- Quantity first: 4,800 a year, sixteen per robot.
- Twelve stand in a ring and hold two 5 mm plates 68 mm apart below a robot's wrist. Together they also form the outer fence for a hose bundle of Ø18 that rolls round inside.
- They stand on a 524 mm circle; the bundle's outside runs at 253 mm radius and mustn't be pinched or scuffed.
- The other four carry a light tray 68 mm above the hand.
- Both plates have 5.5 mm holes. Screws come from outside at both ends and reach 7 to 9 mm into the part.
- Load: a few tens of newtons from the hoses.

A plain round spacer does both jobs, and a smooth round side is what the bundle should touch. Drawn 6061 bar of 10 mm already has the diameter and surface, so each post is only cut, faced to 68 mm and tapped at both ends.

On the 262 mm radius a 10 mm post reaches in to 257 mm, which leaves the bundle 4 mm.

M5 suits the 5.5 mm holes and leaves a wall of 2.5 mm round the thread. The threads are 10 mm deep, so the longest screw, at 9 mm, doesn't bottom. Both ends are alike, so a post can't be fitted upside down.

CAD program (build123d, mm):

```python
"""Hose post."""

import math
from types import SimpleNamespace as Sizes
from build123d import *

PITCH = {3: 0.5, 4: 0.7, 5: 0.8, 6: 1, 8: 1.25, 10: 1.5, 12: 1.75, 16: 2, 20: 2.5}


def polar(r, angle, centre=(0, 0)):
    return centre[0] + r * math.cos(math.radians(angle)), centre[1] + r * math.sin(math.radians(angle))


def circle_of(count, d, start=0, centre=(0, 0)):
    return [polar(d / 2, start + 360 * k / count, centre) for k in range(count)]


CENTRE = [(0, 0)]
CAGE = Sizes(r=272, t=5, gap=68, posts=circle_of(12, 524, 6), lower_bore=400)
UP = (Align.CENTER, Align.CENTER, Align.MIN)


def outline(*nodes):
    """A face from corners (x, y), rounded corners (x, y, r) and, counter-clockwise, hubs that the edge wraps round."""
    runs, edges = [], []
    for a, b in zip(nodes, nodes[1:] + nodes[:1]):
        ra, rb = (n[2] if len(n) == 4 else 0 for n in (a, b))
        span = Vector(b[:2]) - Vector(a[:2])
        way = span.normalized().rotate(Axis.Z, math.degrees(math.asin((ra - rb) / span.length)))
        out = Vector(way.Y, -way.X)
        runs.append([Vector(a[:2]) + out * ra, Vector(b[:2]) + out * rb, way])
    turns = list(zip(nodes, runs[-1:] + runs[:-1], runs))
    for node, before, after in turns:
        if len(node) == 3:
            back = node[2] * math.tan(math.radians(before[2].get_angle(after[2])) / 2)
            before[1], after[0] = before[1] - before[2] * back, after[0] + after[2] * back
    for node, before, after in turns:
        assert (after[1] - after[0]).dot(after[2]) > -1e-6, f"no room for the radius after {node}"
        if len(node) > 2:
            edges.append(Edge.make_tangent_arc(before[1], before[2], after[0]))
        if (after[1] - after[0]).length > 1e-6:
            edges.append(Edge.make_line(after[0], after[1]))
    face = Face(Wire(edges))
    return face if face.normal_at().Z > 0 else -face


def above(z):
    return Plane.XY.offset(z)


def below(z):
    """A face that looks down; holes on it keep their X and Y."""
    return Plane((0, 0, z), x_dir=(1, 0, 0), z_dir=(0, 0, -1))


def spots(face, points):
    flip = -1 if face.z_dir.Z < -0.999 else 1
    return [face.location * Pos(x, flip * y) for x, y in points]


def turned(*profile):
    """A solid of revolution about Z from (radius, z) corners."""
    return Solid.revolve(Plane.XZ * outline(*profile), 360, Axis.Z)


def sink(face, points, *profile):
    tool = turned((0, 0), *profile, (0, profile[-1][1]))
    add([spot * tool for spot in spots(face, points)], mode=Mode.SUBTRACT)


def tap(face, points, size, depth):
    """A blind thread, with the tap drill two pitches deeper."""
    core = (size - PITCH[size]) / 2
    sink(face, points, (size / 2, 0), (size / 2, -depth), (core, -depth), (core, -depth - 2 * PITCH[size]))


with BuildPart() as post:
    Cylinder(5, CAGE.gap, align=UP)
    for end in (above(CAGE.gap), below(0)):
        tap(end, CENTRE, 5, 10)

result = post.part
```
